- Closes a spring-and-cam mechanism, holds the pivot's outer bush, and keeps the spring's nut from being pushed away from the pivot.
- Datum: the pivot axis, x along the spring, at the plate's underside.
- Bush: 10 outside, flange below the plate, 4.5 of body above the flange.
- Nut: a lug 4.4 wide and 3 long comes up through the plate; its loaded face is at x 74.3.
- Cover: a rib 0.1 above the plate, between x 74.9 and 76.3, keeps the plate on the lug.
- Spring: 18.5 across, its axis 8.4 below the datum, between x 22.5 and 69.5. Its seat, 17.5 across, reaches on to x 71.
- Housing: 3.56 pegs at (13, 13.7) and (35, −13.7); screws of 2.9 at (26.5, ±14.8) and (1, 16.8). The other hip's housing is its mirror image.
- Loads: 120 N between lug and bush, 60 N sideways at the bush, once a second; now and then 370 N sideways at the bush in a snag.
- Greased, damp. 16,000 a year, with one spare for both sides.

The load is a straight pull from lug to bush, which suits thin sheet. At 1.5 mm the two strips beside the lug's window have about 8 mm² together, so 120 N gives 15 MPa. The 3 mm bridge behind the lug sees about 50 MPa in bending. Mild galvanised steel is enough.

A press tool makes everything in one piece. The bush needs 4.5 mm of support, so a collar is drawn 3 mm up from the sheet and reamed to 10.

The spring's back stands 0.85 mm above the underside. There it is 7.7 mm wide, so the window is 8.8. It narrows to 6 at the lug, which shortens the bridge.

The plate is pressed onto the two pegs, which take the side push. The screws only hold it down, and the cover's rib keeps its far end on the lug. The peg and screw holes lie on both sides of the spring's axis, eight in all, so one plate fits both hips.

CAD program (build123d, mm):

```python
"""Retaining plate. It ties the nut to the pivot's outer bush, and has the holes for both hands."""

import math
from build123d import *

LEFT, RIGHT = 1, -1  # the two sides of the spring's axis
SIDES = (LEFT, RIGHT)
UPWARD = (Align.CENTER, Align.CENTER, Align.MIN)
BUSH_OD = 10
BUSH_L = 5.5
BUSH_T = 1
REAMED = 0.4  # the collar's bore is drawn half so much under size, and reamed to H7
PLATE_T = 1.5
PLATE_BORE, PLATE_COLLAR = BUSH_OD - REAMED / 2, BUSH_L - BUSH_T - PLATE_T  # drawn up, so that it holds the whole bush
POST_Y, PEG_Y = 14.8, 13.7
PLATE_SCREWS, PLATE_HOLE = [(26.5, POST_Y), (26.5, -POST_Y), (1, 16.8)], 3.2
PLATE_PEGS = [(13, PEG_Y), (35, -PEG_Y)]
PEG_D = 3.5  # the holes; the pegs are 0.06 thicker, for the press fit
CAM_R = 12
ROLLER_D = 11
PLUNGER_SEAT = 5
SPRING_FREE = 48
SPRING_PRELOAD = 1
SEAT_T = 1.5
WEAK_X = CAM_R + ROLLER_D / 2 + PLUNGER_SEAT + SPRING_FREE - SPRING_PRELOAD  # the spring's far end at its weakest setting
LUG_L = 3
NUT_X = WEAK_X + SEAT_T + 0.3  # the lug's face toward the spring, just behind the spring's seat
ABUTMENT_X = NUT_X + LUG_L
PLATE_BRIDGE = 3  # behind the lug
PLATE_HALF = [(ABUTMENT_X + PLATE_BRIDGE, 5.9, 2.5), (66, 7.5, 20), (45, 11.9, 10), (35.5, 18.8, 4), (8, 18.8, 6), (4, 21, 4), (-3.5, 21, 4), (-10.5, 6, 8)]
WINDOW_HALF = [(ABUTMENT_X, 3, 0.75), (NUT_X, 3, 2), (WEAK_X - 0.5, 4.4, 2), (21.5, 4.4, 1.5)]  # for the spring's back and the lug


def cos(degrees):
    return math.cos(math.radians(degrees))


def tan(degrees):
    return math.tan(math.radians(degrees))


def fillets(corners, closed):
    """For each corner (x, y, radius): where its arc starts, passes and ends, its radius and its turn to the left."""
    points, arcs = [Vector(x, y) for x, y, _ in corners], []
    for k in range(len(points)) if closed else range(1, len(points) - 1):
        here, radius = points[k], corners[k][2]
        into, out = (here - points[k - 1]).normalized(), (points[(k + 1) % len(points)] - here).normalized()
        turn = math.degrees(math.atan2(into.cross(out).Z, into.dot(out)))
        reach = radius * tan(abs(turn) / 2)
        middle = here + (out - into).normalized() * radius * (1 / cos(turn / 2) - 1)
        arcs.append((here - into * reach, middle, here + out * reach, radius, turn))
    return arcs


def outline(corners):
    """The face inside rounded corners."""
    arcs = fillets(corners, closed=True)
    with BuildSketch() as sketch:
        with BuildLine():
            for before, (start, middle, end, radius, _) in zip(arcs[-1:] + arcs, arcs):
                if (start - before[2]).length > 1e-4:
                    Line(before[2], start)
                if radius:
                    ThreePointArc(start, middle, end)
        make_face()
    face = sketch.face()
    return face if face.normal_at().Z > 0 else -face


PLATE_OUTLINE, PLATE_WINDOW = (half + [(x, -y, radius) for x, y, radius in reversed(half)] for half in (PLATE_HALF, WINDOW_HALF))
PLATE_HOLES = sorted({(x, hand * y, diameter) for places, diameter in ((PLATE_SCREWS, PLATE_HOLE), (PLATE_PEGS, PEG_D)) for x, y in places for hand in SIDES})

with BuildPart() as plate:
    extrude(outline(PLATE_OUTLINE), amount=PLATE_T)
    extrude(outline(PLATE_WINDOW), amount=PLATE_T, mode=Mode.SUBTRACT)
    Cylinder((PLATE_BORE + PLATE_T) / 2, PLATE_T + PLATE_COLLAR, align=UPWARD)
    Cylinder(BUSH_OD / 2, PLATE_T + PLATE_COLLAR, align=UPWARD, mode=Mode.SUBTRACT)
    for x, y, diameter in PLATE_HOLES:
        with Locations((x, y)):
            Cylinder(diameter / 2, PLATE_T, align=UPWARD, mode=Mode.SUBTRACT)

result = plate.part
```
